A hose runs along the outside of an arm's forearm to the wrist, and needs holding at three places. With two arms and twelve vehicles that makes 72 clips a year.

The forearm is an aluminium tube, 108 mm across, full of oil, so it must not be drilled. The hose is 8 mm across and runs parallel to the tube, its axis 62 mm from the tube's axis. It doesn't slide in service, but a snag may pull it away from the tube with 100 N.

Keep the clip within 20 mm of the tube's surface, so that it doesn't catch on structure. Sea water, sunlight on deck.

Since the tube can't be drilled, the clip is bonded on. Its underside is hollowed to 108.3 mm, which follows the tube and leaves about 0.15 mm for adhesive. The foot is 17 × 14 mm, so a 100 N snag puts about 100 / 238 = 0.4 MPa on the bond.

PA12 sintered from powder gives the curved seat and the hole in one step, with no mould to pay for at 72 a year, and it doesn't corrode.

The hose passes through a closed 8.4 mm hole at 62 mm from the tube's axis. A closed ring can't spring open, but the hose has to be threaded through before its plugs go on. There is 2.8 mm of nylon over the hose and 4.3 mm at each side. The clip stands 15 mm off the tube, with corners rounded to 3 mm.

The part in CadQuery (millimetres):

```python
"""Conduit clip."""

import cadquery as cq

TUBE_D = 108
FOREARM_HOSE = 8
CONDUIT_RADIUS = 62

result = (
    cq.Workplane("XY")
    .box(20, 17, 14)
    .edges("|Z")
    .fillet(3)
    .translate((CONDUIT_RADIUS - 3, 0, 0))
    .faces(">Z")
    .workplane(origin=(CONDUIT_RADIUS, 0, 7))
    .hole(FOREARM_HOSE + 0.4)
    .cut(cq.Workplane("XY").circle(TUBE_D / 2 + 0.15).extrude(10, both=True))
)
```
